The carrier of a plug-in mains rectifier, 40,000 a year. In mm: x from the middle, y back from the front edge, z up.
- Envelope: x ±21.25, y 0–250, z 0.5–88.9; behind y 90, nothing below 12.7.
- A 0.8 lid closes the left side and the step (y 89.2–90). It has 50 x 1.8 slots at z 16.2, y 118/170/222, and five top notches, 8.5 or longer, from y 28, pitch 52.5.
- Right side: board standoffs in 4.2 holes at (y/z) 26.5/81.5, 23/10, 219/48.5, 231/20, 231/80.5; front-panel lugs, y 1.75–3.2, 13 high, at z 10.5 and 77.
- Rear: a 9.5 x 58 socket enters 12 deep at x 15.35, z 50.65; 4.4 l/s of air leaves.
- A 4.5 screw at x 0, z 4.3, shoulder at y 88.4, M3 end through the lid's wall, holds the carrier against an 80 N forward pull.
- The leading edge climbs a 1 mm lip.

One 0.8 mm galvanised steel sheet folds into right side, top, stepped floor and rear wall, and leaves the left open for assembly. The volume pays for a progressive die.

The screw's pull should enter the floor directly. The floor's end turns up as a ramp, 34 mm wide, that rises 1.7 mm and climbs the lip. Its middle 10.4 mm continues upright as an eye against the lid's wall. A 4.8 mm window lets the 4.5 mm shank reach the eye. The two 2.8 mm legs beside it are the weakest place and need a pull test.

For the lid, the rear floor has an upturned edge 6.5 mm high with six keys, 8 x 1.5 mm, two in each slot. Five tabs 5.3 mm long fold down into the top notches.

Sixty vents of 4.6 x 4.9 mm open about 1,340 mm², so the air leaves at 3.3 m/s. The port is 61.3 mm high and clears the socket by 1.65 mm at each end.

CAD program (FreeCAD, mm):

```python
"""Chassis. Top, right side and stepped floor."""

import math
import FreeCAD as App
import Part
from FreeCAD import Vector

WIDTH, HEIGHT, DEPTH = 42.5, 88.9, 250
FLOOR, REAR_FLOOR, STEP = 0.5, 12.7, 90
SHEET = 0.8
BEND_R = 0.8
RELIEF = 1
SIDE, TURN = WIDTH / 2, BEND_R + SHEET
INNER = SIDE - SHEET
FLOOR_GAP = 1.2
REAR_START = STEP - SHEET + FLOOR_GAP
RAMP_Y, RAMP, RAMP_ANGLE, RAMP_WIDTH = 85, 3, 30, 34  # the front floor's end is turned up, to ride onto the shelf
EYE, EYE_LEG, EYE_WINDOW = 10.4, 3.6, 2.1  # the ramp's middle goes on upright against the step's wall, and seats the lock screw
EYE_Z = FLOOR + TURN + RAMP * math.sin(math.radians(RAMP_ANGLE))  # where its bend ends
EYE_NOTCH = [FLOOR - REAR_FLOOR + side * (EYE / 2 + FLOOR_GAP) for side in (-1, 1)], (REAR_START, 94.5)  # in the blank, the eye reaches into the rear floor
LIP, KEY, KEY_OFFSET = 6.5, (8, 1.5, 0.7), 19  # the rear floor's lip lies on the cover, and two bridges key into each of its slots
NOTCHES = [28 + 52.5 * i for i in range(5)]  # front ends of the seam's notches
NOTCH = 8.5
TAB_START = 1.2
TAB = 5.3
TAB_Z = 85
WINDOW, WINDOW_Y = (1.7, 13.5), 2.6
WINDOWS = [(WINDOW_Y, 10.5), (WINDOW_Y, 77)]  # (y, z)
SLOTS = [(118 + 52 * i, 16.2) for i in range(3)]
KEYS = [(y + side * KEY_OFFSET, z) for y, z in SLOTS for side in (-1, 1)]
REAR_WALL_Z, REAR_WALL_END = (REAR_FLOOR + TURN + RELIEF, HEIGHT - TURN - RELIEF), -19.5
VENT, VENT_PITCH, VENT_COUNT, VENT_X = (4.6, 4.9), (5.5, 5.8), (5, 12), -4.9
PORT_X, PORT_Y, PORT_Z = 9.5, 237, (20, 81.3)  # takes the shelf's card-edge socket, 9.5 x 58, with 1 or more of play all round
SPACERS = [(26.5, 81.5), (23, 10), (219, 48.5)]  # (y, z)
BOARD_SCREWS = [(231, 20), (231, 80.5)]
LIP_NOTCH = [(at - 3.5, at + 3.5) for at in BOARD_SCREWS[0]]  # passes the lower screw and its driver
STANDOFF_D = 4.2
LOCK_Z = 4.3
LOCK_HOLE, STEP_HOLE, GUIDE_Y, GUIDE, GUIDE_H = 4.8, 3.3, 74, 12, 4  # two lips in the floor guide its far end


def across(y, *points):
    """The points (x, z) at y."""
    return [Vector(x, y, z) for x, z in points]


def block(x, y, z):
    """A box between three pairs of limits."""
    size = [abs(b - a) for a, b in (x, y, z)]
    return Part.makeBox(*size, Vector(min(x), min(y), min(z)))


def heading(angle):
    """The unit vector at this angle in the plane (y, z)."""
    return Vector(0, math.cos(math.radians(angle)), math.sin(math.radians(angle)))


def outline(*points):
    """The flat face with these corners."""
    return Part.Face(Part.makePolygon([*points, points[0]]))


def widened(section, width):
    """A section at x = 0, extruded to both sides to this total width."""
    return section.translated(Vector(-width / 2, 0, 0)).extrude(Vector(width, 0, 0))


def skin(start, bends, radius, end):
    """One side of a bent sheet's section, from start to end round these bends."""
    curves = []
    for centre, a, b in bends:
        middle = (a + b).normalize()
        curves.append(Part.LineSegment(start, centre - a * radius))
        curves.append(Part.Arc(centre - a * radius, centre - middle * radius, centre - b * radius))
        start = centre - b * radius
    curves.append(Part.LineSegment(start, end))
    return curves


def folded(*corners):
    """The section of a bent sheet, through the corners of its middle line. All its bends turn the same way."""
    ways = [(b - a).normalize() for a, b in zip(corners, corners[1:])]
    normal = ways[0].cross(ways[1]).normalize()
    inward = [normal.cross(way) for way in ways]
    bends = [
        (corner + (a + b) * ((BEND_R + SHEET / 2) / (1 + a.dot(b))), a, b)
        for corner, a, b in zip(corners[1:], inward, inward[1:])
    ]
    first, last = inward[0] * (SHEET / 2), inward[-1] * (SHEET / 2)

    curves = [
        *skin(corners[0] + first, bends, BEND_R, corners[-1] + last),
        Part.LineSegment(corners[-1] + last, corners[-1] - last),
        *skin(corners[-1] - last, [(centre, b, a) for centre, a, b in reversed(bends)], TURN, corners[0] - first),
        Part.LineSegment(corners[0] - first, corners[0] + first),
    ]
    return Part.Face(Part.Wire([curve.toShape() for curve in curves]))


def bent(start, way, angle, leg):
    """The section of a tab whose bend begins at start and turns from that way, anticlockwise by the angle."""
    setback = (BEND_R + SHEET / 2) * math.tan(math.radians(angle) / 2)
    corner = start + heading(way) * setback
    return folded(
        start - heading(way) * RELIEF,
        corner,
        corner + heading(way + angle) * (setback + leg),
    )


def bridge(start):
    """A key, from this face of the lip outward."""
    length, width, rise = KEY
    return outline(
        Vector(start, -length / 2, -width / 2),
        Vector(start, length / 2, -width / 2),
        Vector(start - rise, length / 2 - rise, -width / 2),
        Vector(start - rise, rise - length / 2, -width / 2),
    ).extrude(Vector(0, 0, width))


wall, top, lip, floor = SIDE - SHEET / 2, HEIGHT - SHEET / 2, SHEET / 2 - INNER, FLOOR + SHEET / 2
low, high = REAR_WALL_Z
chassis = folded(*across(0, (wall, low), (wall, top), (-SIDE, top))).extrude(Vector(0, DEPTH, 0))

# Front floor, with the ramp at its end and the lock screw's eye and guide
chassis = chassis.fuse(
    folded(*across(0, (wall, low), (wall, floor), (-SIDE, floor))).extrude(Vector(0, RAMP_Y, 0))
)
chassis = chassis.fuse(block((INNER, SIDE), (RAMP_Y, STEP - SHEET), (FLOOR + TURN + RELIEF, low)))
radius, slope = BEND_R + SHEET / 2, heading(RAMP_ANGLE)
tip = Vector(0, RAMP_Y + radius * slope.z, floor + radius * (1 - slope.y)) + slope * RAMP
chassis = chassis.fuse(widened(bent(Vector(0, RAMP_Y, floor), 0, RAMP_ANGLE, RAMP), RAMP_WIDTH))
chassis = chassis.fuse(widened(bent(tip, RAMP_ANGLE, 90 - RAMP_ANGLE, EYE_LEG), EYE))
edge, square = tip - slope * EYE_WINDOW, heading(RAMP_ANGLE + 90)
window = outline(
    edge - square,
    Vector(0, STEP, FLOOR),
    Vector(0, STEP, EYE_Z),
    Vector(0, tip.y, EYE_Z),
    edge + square,
)
chassis = chassis.cut(widened(window, LOCK_HOLE))
slot = block((-STEP_HOLE / 2, STEP_HOLE / 2), (STEP - 3 * SHEET, STEP - SHEET), (0, LOCK_Z))
slot_end = Part.makeCylinder(STEP_HOLE / 2, 2 * SHEET, Vector(0, STEP - SHEET, LOCK_Z), Vector(0, -1, 0))
chassis = chassis.cut(slot.fuse(slot_end))
for side in (1, -1):
    inside, ends = side * LOCK_HOLE / 2, (GUIDE_Y - GUIDE / 2, GUIDE_Y + GUIDE / 2)
    chassis = chassis.cut(block((inside, inside + side * (SHEET + GUIDE_H)), ends, (FLOOR, FLOOR + SHEET)))
    chassis = chassis.fuse(block((inside, inside + side * SHEET), ends, (FLOOR, FLOOR + SHEET + GUIDE_H)))

# Rear floor, with its lip and keys
rear_floor = folded(
    *across(
        REAR_START,
        (wall, low),
        (wall, REAR_FLOOR + SHEET / 2),
        (lip, REAR_FLOOR + SHEET / 2),
        (lip, REAR_FLOOR + LIP),
    )
)
chassis = chassis.fuse(rear_floor.extrude(Vector(0, DEPTH - REAR_START, 0)))
chassis = chassis.cut(block(*EYE_NOTCH, (REAR_FLOOR, REAR_FLOOR + SHEET)))
for y, z in KEYS:
    chassis = chassis.fuse(bridge(-INNER).translated(Vector(0, y, z)))
    chassis = chassis.cut(bridge(SHEET - INNER).translated(Vector(0, y, z)))
chassis = chassis.cut(block((-INNER, SHEET - INNER), *LIP_NOTCH))
for y in NOTCHES:  # seam tabs
    chassis = chassis.cut(block((-SIDE, TURN + RELIEF - SIDE), (y, y + NOTCH), (TAB_Z, HEIGHT)))
    tab = folded(*across(y + TAB_START, (0, top), (-wall, top), (-wall, TAB_Z)))
    chassis = chassis.fuse(tab.extrude(Vector(0, TAB, 0)))

# Rear grille and socket port
chassis = chassis.cut(block((INNER, SIDE), (DEPTH - TURN - RELIEF, DEPTH), (low - RELIEF, high + RELIEF)))
rear_wall = folded(
    Vector(wall, DEPTH / 2, low),
    Vector(wall, DEPTH - SHEET / 2, low),
    Vector(REAR_WALL_END, DEPTH - SHEET / 2, low),
)
chassis = chassis.fuse(rear_wall.extrude(Vector(0, 0, high - low)))
chassis = chassis.cut(block((PORT_X, SIDE), (PORT_Y, DEPTH), PORT_Z))
vent = block((-VENT[0] / 2, VENT[0] / 2), (DEPTH - SHEET, DEPTH), (-VENT[1] / 2, VENT[1] / 2))
vent = vent.makeFillet(SHEET / 2, [e for e in vent.Edges if e.BoundBox.YLength > SHEET / 2])
chassis = chassis.cut([
    vent.translated(
        Vector(
            VENT_X + (i - (VENT_COUNT[0] - 1) / 2) * VENT_PITCH[0],
            0,
            (low + high) / 2 + (j - (VENT_COUNT[1] - 1) / 2) * VENT_PITCH[1],
        )
    )
    for i in range(VENT_COUNT[0])
    for j in range(VENT_COUNT[1])
])
openings = [
    block((INNER, SIDE), (y - WINDOW[0] / 2, y + WINDOW[0] / 2), (z - WINDOW[1] / 2, z + WINDOW[1] / 2))
    for y, z in WINDOWS
]
holes = [(y, z, STANDOFF_D) for y, z in SPACERS + BOARD_SCREWS]
holes.append((REAR_START - FLOOR_GAP / 2, low, FLOOR_GAP))
for y, z, diameter in holes:
    openings.append(Part.makeCylinder(diameter / 2, SHEET, Vector(SIDE, y, z), Vector(-1, 0, 0)))
chassis = chassis.cut(openings)

result = chassis.removeSplitter()
Part.show(result)
```
